- Sits on the last joint of a robot finger and guides two crossed steel ropes that make the fingertip curl along with the joint before it.
- The ropes are 7 x 19 strand, 0.45 mm thick, and carry up to 35 N each. They run 0.65 mm either side of the finger's centre plane.
- At the joint before, 32.5 mm away, they wrap a fixed drum with their centres at 5.8 mm radius. The tip should turn between 0.85 and 0.95 of that joint's angle.
- Turns on a 6 x 10 x 3 mm ball bearing on a fixed sleeve.
- Runs in a slot in the fingertip, 3.6 mm wide, whose floor comes within 7.4 mm of the axis.
- The joint's own bearings leave 6.6 mm between them, and the fingertip's back cover is 10.2 mm from the axis.
- 100 a year; clean, dry air.

The ratio sets the size. With the fixed drum at 5.8 mm, the asked-for range allows 6.1 to 6.8 mm here. I choose 6.5 mm, which gives 5.8 / 6.5 = 0.89. A bend 13 mm across is also 29 times the rope's thickness, which is kind to fine strand.

Each rope has its own round-bottomed groove, 1 mm wide, with 0.3 mm of metal left between the two. They can't rub on each other where they cross over from one side of the finger to the other. The rim is 14 mm across, 0.5 mm beyond the ropes' centres. It clears the slot's floor by 0.4 mm, and stays well inside the back cover.

The wheel is 3 mm wide, the same as its bearing, so it has 0.3 mm to spare on each side in the slot. The bearing is bonded into a 10.02 mm bore. That leaves 1.26 mm of wall under the grooves, plenty for 35 N. It is turned from 6061 aluminium bar.

The model, in FreeCAD:

```python
"""Tip pulley."""

import FreeCAD as App
import Part
from FreeCAD import Vector

GROOVE_R, FLANGE = 0.5, 0.5  # every pulley's groove, and its rim beyond the wire's centre
PULLEY_BEARING = (6, 10, 3)
ROPE_D = 0.45
COUPLING_Y = 0.65
# r, width, bore, grooves, wire; r: to the wire's centre; a bearing is bonded into its bore
TIP_PULLEY = (6.5, 3, PULLEY_BEARING[1] + 0.02, (-COUPLING_Y, COUPLING_Y), ROPE_D)


def hole(shape, d, top, depth, lead):
    """A hole with a lead-in chamfer at its start."""
    shape = shape.cut(Part.makeCylinder(d / 2, depth, Vector(0, 0, top - depth)))
    return shape.cut(Part.makeCone(d / 2, d / 2 + lead, lead, Vector(0, 0, top - lead)))


def groove(r, z):
    """A round-bottomed groove, open outwards, about the z axis."""
    low, high = Vector(r, 0, z - GROOVE_R), Vector(r, 0, z + GROOVE_R)
    sides = Part.makePolygon([low, low + Vector(1, 0, 0), high + Vector(1, 0, 0), high])
    bottom = Part.Arc(high, Vector(r - GROOVE_R, 0, z), low).toShape()
    profile = Part.Face(Part.Wire(sides.Edges + [bottom]))
    return profile.revolve(Vector(0, 0, 0), Vector(0, 0, 1), 360)


def pulley(r, width, bore, grooves, wire):
    """A wheel about z = 0 with round-bottomed grooves."""
    wheel = Part.makeCylinder(r + FLANGE, width, Vector(0, 0, -width / 2))
    groove_centre = r - wire / 2 + GROOVE_R
    for z in grooves:
        wheel = wheel.cut(groove(groove_centre, z))
    return hole(wheel, bore, width / 2, width, 0.2)


result = pulley(*TIP_PULLEY)
Part.show(result)
```
